Design the lower bearing for a micro servo's output spindle. It sits in a moulded ABS deck; z is measured in mm from the deck's top.

The deck offers a round seat, 2.96 across and 1.3 deep, over a 1.5 hole. The spindle's hardened tail is 1.0 across. Its 1.3 shoulder must rest at z 1.2, and so must a loose gear with a 1.32 bore that spins round the spindle just above. Between z 0.2 and 0.9 another gear's teeth sweep past, 1.01 from the spindle's axis.

The spindle turns at up to 100 rpm, greased, with 42 N sideways. Pressing on a horn adds 40 N downward. The bush must not work loose. 100,000 a year are needed.

The sideways load is modest: 42 N on 1.0 x 2.5 mm of bore is 17 MPa. The push is harder on it, because the shoulder bears on only 0.41 mm², which makes 97 MPa. Phosphor bronze takes that and runs well against hardened steel.

The body is 3.0 mm across and 1.3 mm deep, with a straight knurl that bites into the plastic. It stands on the ledge round the 1.5 mm hole, so thrust doesn't rely on the press fit.

A nose rises 1.2 mm above the deck. At 1.7 mm across it clears the passing teeth by 0.16 mm, and still leaves a ring outside the shoulder for the loose gear to stand on. The bore is 1.02 mm, with its upper edge broken by only 0.03 mm to save thrust area. Seat, nose, end face and bore are turned in one chucking, which keeps them true to each other.

The part in CadQuery (millimetres):

```python
"""Spindle bush. Its nose rises past the passing teeth, and carries the spindle's shoulder and the loose gear. Origin on its underside, 1.3 below the deck's top (UPPER_SEAM)."""

import cadquery as cq

UPPER_SEAM = 17.2
FAST_W = 0.7
GEAR_CHAMFER = 0.15
WHEEL_GAP = 0.3
THRUST_H = 0.2
RUNNING_PLAY = 0.02
FIRST_Z = UPPER_SEAM + THRUST_H
SECOND_Z = FIRST_Z + FAST_W + WHEEL_GAP
TAIL_D = 1.0
BUSH_D = 3.0
BUSH_L = 1.3
BUSH_NOSE_D = 1.7
BUSH_BREAK = 0.03
BUSH_Z = UPPER_SEAM - BUSH_L

# The seat gets a straight knurl that bites into the deck; it isn't drawn here
bore_r, outer_r, nose_r, top = (TAIL_D + RUNNING_PLAY) / 2, BUSH_D / 2, BUSH_NOSE_D / 2, SECOND_Z - BUSH_Z
result = (
    cq.Workplane("XZ")
    .polyline([
        (bore_r, 0), (outer_r - GEAR_CHAMFER, 0), (outer_r, GEAR_CHAMFER), (outer_r, BUSH_L), (nose_r, BUSH_L), (nose_r, top),
        (bore_r + BUSH_BREAK, top), (bore_r, top - BUSH_BREAK),
    ])
    .close()
    .revolve(360, (0, 0, 0), (0, 1, 0))
)
```
